Beginners fly this toy quadcopter into walls. One guard at each propeller keeps the blades off them. Datum: the rotor axis at the guard's seat.

- The seat is a flat disc of 17 mm. It has two 2.6 mm holes at 6.3 mm radius, 120° either side of outward, and a 1.35 mm pilot for a 1.7 mm screw, 6.3 mm outward.
- A bearing tube, 6 mm across, rises through the seat to 4.9 mm.
- The propeller is 144 mm across. Its hub starts 5.5 mm up. The blades' lowest edge is 9.3 mm up at 23 mm radius; at the tips they lie between 16.5 and 20 mm.
- Cover at least 65° either side of outward, within 100 mm of the axis.
- A 3 N sideways push must not bring it into the blades.
- Keep it light; 400,000 a year, plus spares.

A guard that gives and springs back is better than one that cracks, so it is moulded in PP.

Three spokes leave a 17.6 mm collar, pass under the blades with about 4 mm to spare, then bend up to a rim at blade height. The rim reaches 84 mm from the axis and spans 72 degrees each way, with about 8 mm between it and the blade tips.

The spokes are 3.5 mm wide and 4.6 mm deep at the root, hollowed from below to a 1 mm roof and 0.8 mm sides. That is about three times as stiff up and down as a flat strip of the same width and area. I estimate contact at 4 N from the side, to be tested. From below it is only about 1 N, the price of low mass.

Two pegs take the twist, and one screw holds the collar down through a 1.2 mm floor. The channels open downward, along the tool's draw.

The part in FreeCAD (millimetres):

```python
"""Guard."""

import math
import FreeCAD as App
import Part
from FreeCAD import Vector

DRAFT = 0.75
LEAD_IN = 0.3
CLEAR = 1.9
SCREW_FLOOR = 1.2
TUBE_D = 5.8
SLIP = 0.1  # play of a moulded pilot
WELL_BORE = 3.5
GUARD_R, GUARD_RIM_W, GUARD_ANGLE, SPOKE_W = 84.3, 4.1, 72, 3.5
GUARD_HUB_D, GUARD_CORNER, GUARD_GUSSETS, GUARD_EDGE, GUARD_BEND = 17.6, 7, (6, 4.5, 2), 0.55, 32
GUARD_UNDER = [(0, 0), (26, 0), (68.5, 2.3), (81.8, 17.4)]  # r, z: seat, ramp, slope up to the rim's flat sole
GUARD_OVER = [(0, 4.4), (67.3, 6), (86, 22.9)]
GUARD_RECESS_D, GUARD_SCREW_U, GUARD_HOLE_U, GUARD_HOLE_D = 14, 6.3, -6, 1.6
FLUTE_W, FLUTE_R, FLUTE_ANGLE, FLUTE_ROOF = 2, 82.1, 66, 1  # under the rim
SPOKE_FLUTE_W, SPOKE_FLUTE_R = 1.9, (10, 76)  # makes each spoke a channel, open below
GUARD_PEG_D, GUARD_PEG_L, GUARD_PEG_R, GUARD_PEG_ANGLE = 2.4, 2, 6.3, 120
SLOPE = math.tan(math.radians(DRAFT))
GUARD_BORE = TUBE_D + 3 * SLIP


def pillar(d, root, end, at=(0, 0)):
    """A drafted boss or core pin: d across at its free end, wider towards its root."""
    height = abs(end - root)
    return Part.makeCone(d / 2 + SLOPE * height, d / 2, height, Vector(*at, root), Vector(0, 0, end - root))


def rod(d, z0, z1, at=(0, 0)):
    return Part.makeCylinder(d / 2, abs(z1 - z0), Vector(*at, min(z0, z1)))


def mouth(d, z, inward, size=LEAD_IN, at=(0, 0)):
    """The lead-in of a hole that starts at z and runs up (1) or down (-1)."""
    return Part.makeCone(d / 2 + size, d / 2 - 0.05, size + 0.05, Vector(*at, z), Vector(0, 0, inward))


def guard_pegs():
    return [(GUARD_PEG_R * math.cos(math.radians(GUARD_PEG_ANGLE)), side * GUARD_PEG_R * math.sin(math.radians(GUARD_PEG_ANGLE))) for side in (1, -1)]


def spot(angle, u, v):
    """The point u along the ray at angle and v to its left."""
    c, s = math.cos(math.radians(angle)), math.sin(math.radians(angle))
    return Vector(u * c - v * s, u * s + v * c, 0)


def outline(arcs, z=0):
    """A closed wire at height z: three-point arcs, joined by straight lines where they do not touch."""
    arcs = [[p + Vector(0, 0, z) for p in arc] for arc in arcs]
    edges = []
    for arc, following in zip(arcs, arcs[1:] + arcs[:1]):
        edges.append(Part.Arc(*arc).toShape())
        if (following[0] - arc[2]).Length > 1e-6:
            edges.append(Part.LineSegment(arc[2], following[0]).toShape())
    return Part.Wire(edges)


def dish(rows):
    """A line of the guard's section: a gentle ramp, a bend and the rim's slope."""
    points = [Vector(-r, 0, z) for r, z in rows]
    edges, start = [], points[0]
    for before, bend, after in zip(points, points[1:], points[2:]):
        back, ahead = (before - bend).normalize(), (after - bend).normalize()
        half = back.getAngle(ahead) / 2
        first = bend + back * (GUARD_BEND / math.tan(half))
        last = bend + ahead * (GUARD_BEND / math.tan(half))
        middle = bend + (back + ahead).normalize() * (GUARD_BEND / math.sin(half) - GUARD_BEND)
        edges += [Part.LineSegment(start, first).toShape(), Part.Arc(first, middle, last).toShape()]
        start = last
    return edges + [Part.LineSegment(start, points[-1]).toShape()]


def guard_bowl():
    """The dish that spokes and rim are cut from."""
    (r0, z0), (r1, z1) = GUARD_UNDER[-1], GUARD_OVER[-1]
    sole = Part.makePolygon([Vector(-r0, 0, z0), Vector(-r1, 0, z0), Vector(-r1, 0, z1)])
    axis = Part.LineSegment(Vector(0, 0, GUARD_OVER[0][1]), Vector(0, 0, GUARD_UNDER[0][1])).toShape()
    section = Part.Face(Part.Wire(dish(GUARD_UNDER) + sole.Edges + dish(GUARD_OVER[::-1]) + [axis]))
    return section.revolve(Vector(0, 0, 0), Vector(0, 0, 1), 360)


def spoke_flute(angle, z):
    half = SPOKE_FLUTE_W / 2 - SLOPE * z
    inner, outer = SPOKE_FLUTE_R[0] + SPOKE_FLUTE_W / 2, SPOKE_FLUTE_R[1] - SPOKE_FLUTE_W / 2
    return outline([
        [spot(angle, outer, -half), spot(angle, outer + half, 0), spot(angle, outer, half)],
        [spot(angle, inner, half), spot(angle, inner - half, 0), spot(angle, inner, -half)],
    ], z)


def guard_flutes():
    height, half = GUARD_OVER[-1][1], FLUTE_W / 2
    outer = [spot(k * FLUTE_ANGLE, FLUTE_R + half, 0) for k in (-1, 0, 1)]
    inner = [spot(k * FLUTE_ANGLE, FLUTE_R - half, 0) for k in (1, 0, -1)]
    rim = outline([
        outer,
        [outer[2], spot(FLUTE_ANGLE, FLUTE_R, half), inner[0]],
        inner,
        [inner[2], spot(-FLUTE_ANGLE, FLUTE_R, -half), outer[0]],
    ])
    flutes = [Part.Face(rim).extrude(Vector(0, 0, height))]
    for angle in (-GUARD_ANGLE, 0, GUARD_ANGLE):
        flutes.append(Part.makeLoft([spoke_flute(angle, 0), spoke_flute(angle, height)], True, True))
    roof = bowl.translated(Vector(0, 0, -FLUTE_ROOF))
    return [flute.common(roof) for flute in flutes]


top, bowl = GUARD_OVER[-1][1], guard_bowl()
flutes = guard_flutes()


def corner(angle, v, reach, side, circle):
    """A fillet from a spoke's side to a circle round the hub; its centre is v off the spoke's line and reach from the axis."""
    u = math.sqrt(reach ** 2 - v ** 2)
    centre = spot(angle, u, v)
    on_side, on_circle = spot(angle, u, side), centre * (circle / reach)
    middle = centre + (on_side + on_circle - centre * 2).normalize() * abs(v - side)
    return [on_side, middle, on_circle]


def window(z):
    """The opening between two spokes, wider towards the top."""
    grow = SLOPE * z
    side, hub, rim = SPOKE_W / 2 - grow, GUARD_HUB_D / 2 - grow, GUARD_R - GUARD_RIM_W + grow
    a, b, c = GUARD_GUSSETS
    root0 = corner(0, SPOKE_W / 2 + c, GUARD_HUB_D / 2 + c, side, hub)
    rim0 = corner(0, SPOKE_W / 2 + a, GUARD_R - GUARD_RIM_W - a, side, rim)
    rim1 = corner(GUARD_ANGLE, -SPOKE_W / 2 - b, GUARD_R - GUARD_RIM_W - b, -side, rim)
    root1 = corner(GUARD_ANGLE, -SPOKE_W / 2 - c, GUARD_HUB_D / 2 + c, -side, hub)
    return outline([
        root0[::-1],
        rim0,
        [rim0[2], spot(GUARD_ANGLE / 2, rim, 0), rim1[2]],
        rim1[::-1],
        root1,
        [root1[2], spot(GUARD_ANGLE / 2, hub, 0), root0[2]],
    ], z)


def plan(z):
    """The guard's outline, narrower towards the top."""
    shrink = SLOPE * z
    side, hub, rim = SPOKE_W / 2 - shrink, GUARD_HUB_D / 2 - shrink, GUARD_R - shrink
    gusset = GUARD_GUSSETS[2]
    tips = [corner(k * GUARD_ANGLE, k * (SPOKE_W / 2 - GUARD_CORNER), GUARD_R - GUARD_CORNER, k * side, rim) for k in (-1, 1)]
    roots = [corner(k * GUARD_ANGLE, k * (SPOKE_W / 2 + gusset), GUARD_HUB_D / 2 + gusset, k * side, hub) for k in (-1, 1)]
    return outline([
        [tips[0][2], Vector(rim, 0, 0), tips[1][2]],
        tips[1][::-1],
        roots[1],
        [roots[1][2], Vector(-hub, 0, 0), roots[0][2]],
        roots[0][::-1],
        tips[0],
    ], z)


guard = Part.makeLoft([plan(0), plan(top)], True, True)
opening = Part.makeLoft([window(0), window(top)], True, True)
guard = guard.cut([opening, opening.mirror(Vector(0, 0, 0), Vector(0, 1, 0))])
guard = guard.common(bowl).removeSplitter()

upper, others = [], []
for face in guard.Faces:
    u0, u1, v0, v1 = face.ParameterRange
    if face.normalAt((u0 + u1) / 2, (v0 + v1) / 2).z > 0.5:
        upper += face.Edges
    else:
        others += face.Edges
guard = guard.makeFillet(GUARD_EDGE, [edge for edge in upper if any(edge.isSame(other) for other in others)])
guard = guard.cut(flutes)

peg = rod(GUARD_PEG_D, -GUARD_PEG_L, 0)
peg = peg.makeChamfer(LEAD_IN, [edge for edge in peg.Edges if edge.BoundBox.ZMax < -GUARD_PEG_L / 2])
guard = guard.fuse([peg.translated(Vector(x, y, 0)) for x, y in guard_pegs()]).removeSplitter()

screw = (GUARD_SCREW_U, 0)
guard = guard.cut([pillar(GUARD_RECESS_D, top, SCREW_FLOOR), pillar(WELL_BORE, top, SCREW_FLOOR, screw)])
guard = guard.cut([rod(GUARD_BORE, 0, top), mouth(GUARD_BORE, 0, 1), rod(CLEAR, 0, SCREW_FLOOR, screw), rod(GUARD_HOLE_D, 0, SCREW_FLOOR, (GUARD_HOLE_U, 0))])

result = guard.removeSplitter()
Part.show(result)
```
